As a breaker truck rolls into its panel, a track on its right side must lift the shutter's roller by 40 or more, at no more than 45°.

Datum: the truck's top plate, 3 thick, its rear edge (x 0), and the centre line.

- The roller arrives from the rear, 6 above the plate, between y 241 and 257.
- Your inner face lies at y 237. Behind it are M6 threads at x 252 and 323.5, 24.5 up, and at x 48 and 82, 40 up. The last two also hold a shelf against your outside, at y 257, on which up to 770 N press down.
- A 4 mm deck, its edge at y 236.7, rests on you 71 up, with M4 screws and nuts of glass-filled nylon at x 35 and 155, y 230.
- The plate's side bends down beyond y 240. Up to x 12 it is cut away, to 14 below the plate's top.

A sticking shutter can put 600 N along x on the slope. Insulated live screw heads reach down to 116 above the plate at x 29, y 222; earthed metal stays 65 away. Yearly: 1,500.

The deck's ledge comes within about 45 of the live screw heads. In sheet steel it would break the 65 limit, so the part has to insulate. Pressed SMC does, and one moulding joins track, ledge, shelf seats and hook.

A 4 mm web stands on the plate. Ribs 6 to 7 thick reach 16 out from it and form the track: it climbs at 45° from 6 to 50 above the plate, a lift of 44. A guide rib runs parallel to the slope, above it. A bead runs up the web's rear edge from 30 above the plate; lower down it would stand out to y 243, 2 into the roller's way.

Two bosses, 28 across, run right out to the shelf, so its screws clamp solid material. The front one stands 17 from the slope. Measure the panel's roller before the mould is cut: a thicker one would jam, and its inner edge must be rounded by 2 or more to clear the track's root. Inside, a ledge 10 thick and 14 deep carries the deck. At the rear a hook reaches under the plate, with 0.4 of play, and holds that end down.

Walls have 1° of draft to leave the mould, and the ribs' roots are rounded by 2. The deck's screw holes run across the pressing direction, so they are drilled afterwards.

The model, in build123d:

```python
"""Right ramp. Here the plate's rear edge is at x = -95 and its top at z = 63; y = 0 is the ramp's inner face."""

from math import acos, radians, sin, tan
from build123d import *

FRONT = (1, 0, 0)
RIGHT = (0, 1, 0)
LEFT = (0, -1, 0)
UP = (0, 0, 1)
DOWN = (0, 0, -1)


def xz(point, y):
    """A point of the side view at a given y."""
    return point[0], y, point[1]


CLEAR = {3: 3.4, 4: 4.5, 5: 5.5, 6: 6.6, 8: 9, 10: 11, 12: 13.5}  # ISO 273, medium
DRAFT = 1
SHEET = 3
TRUCK_REAR = -95
TRUCK_TOP = 63
LEG_Y = 237
RAMP_WEB, RAMP_RIB, RIB = 4, 16, 6
RAMP_ROOT, RAMP_CORNER = RAMP_WEB / 2, 2.5  # radii at the ribs' roots and inside corners
RAMP_REAR, RAMP_FRONT, RAMP_TOP, RAMP_FOOT = -109, 314, 113, -3
RAMP_HOOK_X = -84
RAMP_TOOTH_X, RAMP_TOOTH_PITCH, RAMP_TOOTH, RAMP_TEETH = 114, 11, (8, 10), 3
RAMP_SCREWS = [(157, 87.5), (228.5, 87.5)]
SHELF_SCREWS, SHELF_BOSS_D = [(-47, 103), (-13, 103)], 28
DECK_X, DECK_TOP, DECK_T = (-111, 105), 138, 4
DECK_SCREW_X, DECK_SCREW_Y, LEDGE_T = (-60, 60), 230, 10


def on_y(y):
    """Sketch in x and z; extrudes toward -y."""
    return Plane.XZ.offset(-y)


def at(point, way=UP, across=None):
    """A place with the piece's z along way and its x along across."""
    return Location(Plane(point, across or (RIGHT if way[0] else FRONT), way))


def outline(corners):
    """A face through corners (u, v) or (u, v, radius)."""
    if sum(a[0] * b[1] - a[1] * b[0] for a, b in zip(corners, corners[1:] + corners[:1])) < 0:
        corners = corners[::-1]
    points, runs, edges = [Vector(*c[:2]) for c in corners], [], []
    for k, (corner, here) in enumerate(zip(corners, points)):
        if len(corner) == 2:
            runs.append([here])
            continue
        back, on = (points[k - 1] - here).normalized(), (points[(k + 1) % len(points)] - here).normalized()
        half, r = acos(back.dot(on)) / 2, corner[2]
        runs.append([here + back * (r / tan(half)), here + (back + on).normalized() * (r / sin(half) - r), here + on * (r / tan(half))])
    for run, following in zip(runs, runs[1:] + runs[:1]):
        if len(run) == 3:
            edges.append(Edge.make_three_point_arc(*run))
        if (following[0] - run[-1]).length > 1e-6:
            edges.append(Edge.make_line(run[-1], following[0]))
    return Face(Wire(edges))


def bosses(d, length, way, points, mode=Mode.ADD):
    with Locations(*[at(point, way) for point in points]):
        Cylinder(d / 2, length, align=(Align.CENTER, Align.CENTER, Align.MIN), mode=mode)


def cones(d, length, way, points, draft=DRAFT, mode=Mode.ADD):
    """Bosses or cores that narrow along way."""
    with Locations(*[at(point, way) for point in points]):
        Cone(d / 2, d / 2 - length * tan(radians(draft)), length, align=(Align.CENTER, Align.CENTER, Align.MIN), mode=mode)


def holes(d, depth, way, points):
    bosses(d, depth, way, points, Mode.SUBTRACT)


def through(d, way, points, reach=300):
    """Holes that run both ways from their points."""
    holes(d, 2 * reach, way, [Vector(point) - Vector(way) * reach for point in points])


def roots(part, plane):
    """The edges along which walls rise from a part's faces in a plane."""
    floors = {edge: face for face in part.faces().filter_by(plane) if plane.contains(face.center(), 0.01) for edge in face.edges()}
    return ShapeList(edge for wall in part.faces() for edge in wall.edges() if edge in floors and floors[edge].distance_to(edge @ 0.5 + wall.normal_at(edge @ 0.5)) < 0.1)


def rectangle(us, vs):
    return outline([(us[0], vs[0]), (us[1], vs[0]), (us[1], vs[1]), (us[0], vs[1])])


side = 1
drilled = True

low, under, ledge = TRUCK_TOP + RIB, DECK_TOP - RIB, DECK_TOP - DECK_T
knee, lip, out = RAMP_FOOT + RAMP_TOP - low, TRUCK_TOP - SHEET - 0.4, RAMP_WEB + RAMP_RIB
hook = [(TRUCK_REAR - 4, TRUCK_TOP), (TRUCK_REAR - 4, lip), (RAMP_HOOK_X, lip, 2), (RAMP_HOOK_X, 51, 2), (RAMP_REAR, 51, 6)]
teeth = [corner for x in (RAMP_TOOTH_X + k * RAMP_TOOTH_PITCH for k in range(RAMP_TEETH))
         for corner in ((x - RAMP_TOOTH[0] / 2, RAMP_TOP), (x, RAMP_TOP + RAMP_TOOTH[1], 2), (x + RAMP_TOOTH[0] / 2, RAMP_TOP))]
web = [(RAMP_REAR, DECK_TOP), (DECK_X[1], DECK_TOP), (DECK_X[1], RAMP_TOP), *teeth, (RAMP_FRONT, RAMP_TOP, 4), (RAMP_FRONT, TRUCK_TOP, 3)]
rail = [(-66, TRUCK_TOP), (RAMP_FRONT, TRUCK_TOP, 3), (RAMP_FRONT, RAMP_TOP, 4), (knee, RAMP_TOP, 6), (RAMP_FOOT, low, 3), (-60, low), (-66, low - 3)]
pocket = [(*corner, RAMP_CORNER) for corner in ((RAMP_FOOT + 10, low), (RAMP_FRONT - RIB, low), (RAMP_FRONT - RIB, RAMP_TOP - RIB), (knee + 10 - RIB, RAMP_TOP - RIB))]
upper = [(DECK_X[0], DECK_TOP), (DECK_X[0], under), (23, under, RAMP_CORNER), (-12, 97), (-52, 97), (-52, 94), (-46, 91), (-8, 91, 3), (33, under, 3), (DECK_X[1], under), (DECK_X[1], DECK_TOP)]
bead = [(RAMP_REAR, TRUCK_TOP - 6), (RAMP_REAR + 4, TRUCK_TOP - 6), (RAMP_REAR + 4, DECK_TOP), (RAMP_REAR, DECK_TOP)]
horn = [(DECK_X[1] - RIB, under), (DECK_X[1], under), (DECK_X[1], DECK_TOP + 10, 2), (DECK_X[1] - RIB, DECK_TOP + 10, 2)]
with BuildPart() as ramp:
    for corners, height in ((web + hook, RAMP_WEB), (rail, out)):
        extrude(Plane.XZ * outline(corners), height, taper=DRAFT)
    extrude(on_y(-out) * -outline(pocket), RAMP_RIB, taper=DRAFT, mode=Mode.SUBTRACT)
    with BuildSketch(Plane.XZ) as guide:
        add(outline(upper))
        with Locations(*SHELF_SCREWS):
            Circle(SHELF_BOSS_D / 2)
        fillet(guide.vertices(Select.LAST), RAMP_CORNER)
    extrude(amount=out, taper=DRAFT)
    fillet(roots(ramp, on_y(-RAMP_WEB)), RAMP_ROOT)
    for corners, height in ((bead, RAMP_WEB + 2), (horn, 8)):
        extrude(Plane.XZ * outline(corners), height, taper=DRAFT)
    extrude(Plane.XZ * -rectangle((RAMP_REAR, DECK_X[1]), (ledge - LEDGE_T, ledge)), 14, taper=DRAFT)  # for the deck
    fillet(roots(ramp, Plane.XZ).sort_by(Axis.Z)[0], RAMP_ROOT)
    # the bead is cut out of the roller's way only now, as the fillet above fails on a shorter one
    extrude(on_y(-RAMP_WEB - 3) * -rectangle((RAMP_REAR - 1, RAMP_REAR + 5), (TRUCK_TOP - 7, TRUCK_TOP + 30)), 3, taper=DRAFT, mode=Mode.SUBTRACT)
    through(CLEAR[6], RIGHT, [xz(point, 0) for point in RAMP_SCREWS])
    cones(CLEAR[6], out, LEFT, [xz(point, 0) for point in SHELF_SCREWS], -DRAFT, Mode.SUBTRACT)
    if drilled:
        holes(CLEAR[4], LEDGE_T, DOWN, [(x, LEG_Y - DECK_SCREW_Y, ledge) for x in DECK_SCREW_X])
    if side > 0:
        mirror(about=Plane.XZ, mode=Mode.REPLACE)

result = ramp.part
```
